A robot's camera head turns on a fixed upright spindle, and this piece joins that spindle to the stand below. All heights count from the stand's top, all positions from the pan axis. The stand has an 82 mm square opening, M6 threads at (±55, 0) and (0, ±55), and 4 mm dowels at (50, 32) and (−50, −32) that stand up less than 5 mm. The spindle's flange is 56 mm across and 8 mm thick; it sits at 45 mm, with four M5 threads on a 44 mm circle at 45 degrees, a sliding hole for a 4 mm dowel at (22, 0), and leads through its 16 mm bore. The turning head begins at 58 mm. A hand on the head may push with 150 N, 186 mm up. The piece stands in rain and sun; 300 are needed a year.

The push gives 150 x 0.186 = 28 N m at the base, which is little for a box this wide. The shape follows from access and casting.

I sand cast it in A356: a hollow square, 96 mm wide, on a 126 mm flange, open below. The M5 screws go up into the spindle from inside, and the leads drop through a 20 mm bore. Walls of about 6.8 mm fill well, and 2 degrees of draft let the pattern out. A rib on each side of every M6 screw ties the flange to the wall.

Both ends are faced. The spindle sits in a 56 mm recess, 6 mm deep, on an 8 mm web that is spot-faced below for the screw heads. The top ends at 51 mm, 7 mm under the head. Dowel holes are reamed: sliding for the stand's two, 5 mm deep, and tight for the spindle's. Powder coating covers the rest.

CAD program (CadQuery, mm):

```python
"""Neck."""

from math import cos, radians, sin, tan
import cadquery as cq

CLEAR = {3: 3.4, 4: 4.5, 5: 5.5, 6: 6.6, 8: 9}
DOWEL, DOWEL_FIT, DOWEL_STOCK = (4, 12), 0.02, 0.2  # ISO 2338; its holes are reamed so much under or over size, and drilled so much under


def circle_of(diameter, count, start=0):
    return [(diameter / 2 * cos(radians(start + 360 * k / count)), diameter / 2 * sin(radians(start + 360 * k / count))) for k in range(count)]


NECK, NECK_FLANGE, NECK_HEIGHT, NECK_FLANGE_T, NECK_SCREWS = 96, 126, 51, 6, circle_of(110, 4)  # head base: four M6 on 110
NECK_CEILING, SPINDLE_SEAT, SPINDLE_FLANGE_D, SPINDLE_SCREWS = 37, 45, 56, circle_of(44, 4, 45)
NECK_DOWELS = [(50, 32), (-50, -32)]
NECK_DOWEL_DEPTH = 5
SPINDLE_DOWEL = (22, 0)
NECK_BORE, NECK_SPOT_FACES, NECK_CAST = 20, (60, 13), (NECK_FLANGE_T + 1.5, NECK_CEILING - 2)  # the flange and the ceiling before they are spot-faced
PRESSED, SLIPPED = DOWEL[0] - DOWEL_FIT, DOWEL[0] + DOWEL_FIT


def top(z):
    return cq.Workplane("XY", origin=(0, 0, z))


def drafted_square(side, radius, z0, z1, draft):
    """A block with round corners that narrows from z0 to z1."""
    less = abs(z1 - z0) * tan(radians(draft))
    wide = cq.Sketch().rect(side, side).vertices().fillet(radius)
    narrow = cq.Sketch().rect(side - 2 * less, side - 2 * less).vertices().fillet(radius - less)
    return top(z0).placeSketch(wide, narrow.moved(cq.Location(cq.Vector(0, 0, z1 - z0)))).loft(ruled=True)


def neck_solid():
    """The neck's outside as poured."""
    neck = drafted_square(NECK_FLANGE, 14, 0, NECK_CAST[0], 2).union(
        drafted_square(NECK, 12, NECK_CAST[0], NECK_HEIGHT, 2)
    )
    reach = NECK / 2 + 1
    neck = neck.edges(
        cq.selectors.BoxSelector((-reach, -reach, NECK_CAST[0] - 0.1), (reach, reach, NECK_CAST[0] + 0.1))
    ).fillet(2.5)
    for y in (-13, 13):  # a rib on each side of every screw
        root, toe, tip = NECK / 2 - 3, NECK_FLANGE / 2 - 2, NECK / 2 - 1.5
        rib = (
            cq.Workplane("XY", origin=(0, y, NECK_CAST[0]))
            .polyline([(root, 3), (toe, 2.6), (toe, -2.6), (root, -3)])
            .close()
            .workplane(offset=32 - NECK_CAST[0])
            .polyline([(root, 2), (tip, 2), (tip, -2), (root, -2)])
            .close()
            .loft(ruled=True)
        )
        for angle in (0, 90, 180, 270):
            neck = neck.union(rib.rotate((0, 0, 0), (0, 0, 1), angle))
    return neck


def neck_casting():
    neck = neck_solid().cut(drafted_square(NECK - 13, 7, 0, NECK_CAST[1], 2))
    return neck.edges(
        cq.selectors.BoxSelector((-NECK, -NECK, NECK_CAST[1] - 0.1), (NECK, NECK, NECK_CAST[1] + 0.1))
    ).fillet(3)


result = (
    neck_casting()
    .copyWorkplane(top(NECK_HEIGHT))
    .circle(SPINDLE_FLANGE_D / 2)
    .cutBlind(SPINDLE_SEAT - NECK_HEIGHT)
    .copyWorkplane(top(NECK_CEILING))
    .circle(NECK_SPOT_FACES[0] / 2)
    .cutBlind(-5)
    .copyWorkplane(top(NECK_HEIGHT))
    .pushPoints([(0, 0)])
    .hole(NECK_BORE)
    .copyWorkplane(top(NECK_HEIGHT))
    .pushPoints(SPINDLE_SCREWS)
    .hole(CLEAR[5])
    .copyWorkplane(top(NECK_FLANGE_T + 5))
    .pushPoints(NECK_SCREWS)
    .cboreHole(CLEAR[6], NECK_SPOT_FACES[1], 5, NECK_FLANGE_T + 5)
    # a blind dowel hole is drilled a millimetre deeper than it is reamed
    .copyWorkplane(top(0))
    .pushPoints(NECK_DOWELS)
    .circle(SLIPPED / 2)
    .cutBlind(NECK_DOWEL_DEPTH)
    .copyWorkplane(top(0))
    .pushPoints(NECK_DOWELS)
    .circle((DOWEL[0] - DOWEL_STOCK) / 2)
    .cutBlind(NECK_DOWEL_DEPTH + 1)
    .copyWorkplane(top(NECK_HEIGHT))
    .pushPoints([SPINDLE_DOWEL])
    .hole(PRESSED)
)
```
